This is the lower part of a removable toy battery pack. Datum: the middle of its underside, z up, y rearward.

- The bay is 23.5 x 69 mm. Ribs at y ±30.5 narrow it to 23.2 mm at z 2.1 and 23.0 at the ceiling. Its ceiling is at z 11.2.
- At each end a hook, 7.5 mm wide, reaches 1 mm in from y ±34, with its top at z 1.7.
- Finger recesses of 16 mm diameter are open at both sides, centred at y -20.5.
- Contents: a cell of 20 x 52 x 8 mm centred at y 1, which is stuck to the floor with double-sided tape and needs 1 mm to swell, and a socket of 6 x 4.6 mm centred at y -29.4. The socket's base is at z 7.2, with an ear at each side, 1.1 mm wide and 3.1 mm long, flush with its rear.
- The lid lies at z 10.05. Its posts end at z 7.8 at (±8, ±30.5), where 1.4 mm screws reach 3.1 mm lower. It has windows of 2 x 4.6 mm at x ±10.5, y 0.

The pack weighs 22 g and is dropped from 1 m (0.2 J). 100,000 a year.

A pouch cell has no armour, so the case must protect it. I use ABS with 1 mm walls and a 0.95 mm floor. An inside radius of 0.5 mm along the floor strengthens the corner in a drop.

Outside it is 23 x 68 mm at the foot and narrows upward by 0.5° a side, to suit the bay and its ribs. Each end has a notch 10 mm wide, 1.5 mm deep and 1.8 mm high for the hook, with wall carried round behind it.

A tab on each side, 8 mm long and 1.6 mm thick, stands out 3.6 mm into the finger recess.

Four 3 mm bosses meet the lid's posts, each tied to the side wall by a rib and with a pilot hole 3.7 mm deep. Two notched ribs hold the socket's ears at z 7.2, so it needs no glue. Small tongues on the side walls stand in the lid's windows and place it lengthwise. The cell lies on the floor and ends at z 8.95, 1.1 mm below the lid. Its tape may be 0.1 mm thick at most, which leaves the 1 mm to swell.

CAD program (CadQuery, mm):

```python
"""Battery case."""

import math
import cadquery as cq

WALL = 1.0
THIN = 0.95
DRAFT = 0.7
PLAY = 0.2
PACK = (23, 68, 11)
PACK_R = 1.8
PACK_BEVEL = 0.6
PACK_FILLET = 0.5
LID_Z, LID_CLIP = PACK[2] - THIN, (2, 4.6)
PACK_TAB, PACK_TAB_Y, PACK_NOTCH, PACK_BOSS_TOP = (3.6, 8, 1.6), -22, (10, 1.5, 1.8), 7.8
PACK_SCREWS = [(x, y) for y in (-30.5, 30.5) for x in (-8, 8)]
SOCKET = (6, 4.6, 6)
SOCKET_Y = -29.4
SOCKET_Z = 7.2
SOCKET_EAR = (1.1, 3.1)
PILOT_D = 1.1
BOSS_D = 3.2


def tan(angle):
    return math.tan(math.radians(angle))


def block(x0, x1, y0, y1, z0, z1, draft=DRAFT):
    by = abs(z1 - z0) * tan(draft)
    return (
        cq.Workplane("XY", origin=((x0 + x1) / 2, (y0 + y1) / 2, z0))
        .rect(x1 - x0, y1 - y0)
        .workplane(offset=z1 - z0)
        .rect(x1 - x0 - 2 * by, y1 - y0 - 2 * by)
        .loft(ruled=True)
    )


def post(x, y, d, z0, z1, draft=DRAFT):
    """A round of diameter d at z0 that narrows toward z1."""
    high = abs(z1 - z0)
    way = cq.Vector(0, 0, math.copysign(1, z1 - z0))
    return cq.Workplane(obj=cq.Solid.makeCone(d / 2, d / 2 - high * tan(draft), high, cq.Vector(x, y, z0), way))


def rounded(w, long, r, z0, z1, draft=DRAFT):
    """A rectangle with round corners that narrows toward z1."""
    by = abs(z1 - z0) * tan(draft)
    base = cq.Sketch().rect(w, long).vertices().fillet(r)
    end = cq.Sketch().rect(w - 2 * by, long - 2 * by).vertices().fillet(r - by)
    return (
        cq.Workplane("XY", origin=(0, 0, z0))
        .placeSketch(base, end.moved(cq.Location(cq.Vector(0, 0, z1 - z0))))
        .loft(ruled=True)
    )


def pack_notches(wall=0.0):
    """The notch for a latch's hook in each end of the pack."""
    w, deep, high = PACK_NOTCH
    notch = block(-w / 2 - wall, w / 2 + wall, PACK[1] / 2 - deep - wall, PACK[1] / 2 + 1, -1, high + wall)
    return notch.union(notch.rotate((0, 0, 0), (0, 0, 1), 180))


def pack_room():
    """The room in the case, rounded along its floor, less its screw bosses and the two ribs in whose notches the socket's ears lie."""
    w, long, high = PACK
    room = rounded(w - 2 * WALL, long - 2 * WALL, PACK_R - WALL, high, THIN, 0.5).cut(pack_notches(THIN))
    room = room.edges("<Z").fillet(PACK_FILLET)
    for x, y in PACK_SCREWS:
        x0, x1 = sorted((x, math.copysign(w, x)))
        room = room.cut(post(x, y, BOSS_D - 0.2, PACK_BOSS_TOP, 0, -0.5))
        room = room.cut(block(x0, x1, y - THIN / 2, y + THIN / 2, PACK_BOSS_TOP - 1, 0, -0.5))
    x, rear = SOCKET[0] / 2 + PLAY, SOCKET_Y + SOCKET[1] / 2 + PLAY / 2
    rib = block(x, x + THIN, -long / 2, rear + WALL, SOCKET_Z + 1.5, 0, -0.5).cut(
        block(0, w, rear - SOCKET_EAR[1] - PLAY, rear, SOCKET_Z, high, -DRAFT)
    )
    room = room.cut(rib).cut(rib.mirror("YZ"))
    for x, y in PACK_SCREWS:
        room = room.union(post(x, y, PILOT_D, PACK_BOSS_TOP, PACK_BOSS_TOP - 3.7, 0.5))
    return room


w, long, high = PACK
case = (
    rounded(w, long, PACK_R, THIN, LID_Z, 0.5)
    .union(rounded(w, long, PACK_R, THIN, PACK_BEVEL, 0))
    .union(rounded(w, long, PACK_R, PACK_BEVEL, 0, 45))
    .cut(pack_room())
)

# a tongue stands in each of the lid's side windows
tongues = (
    cq.Workplane("XY", origin=(0, 0, LID_Z))
    .rarray(w - WALL - 0.1, 1, 2, 1)
    .rect(WALL - 0.1, LID_CLIP[1] - 2 * PLAY)
    .extrude(high - LID_Z - PACK_BEVEL)
)

# a pull tab on each side
tabs = (
    cq.Workplane("XY", origin=(0, PACK_TAB_Y, 0))
    .rarray(w + PACK_TAB[0] - 0.9, 1, 2, 1)
    .rect(PACK_TAB[0] + 0.9, PACK_TAB[1])
    .extrude(PACK_TAB[2])
    .edges("|Z")
    .fillet(0.5)
)

result = case.union(tongues).union(tabs).cut(pack_notches())
```
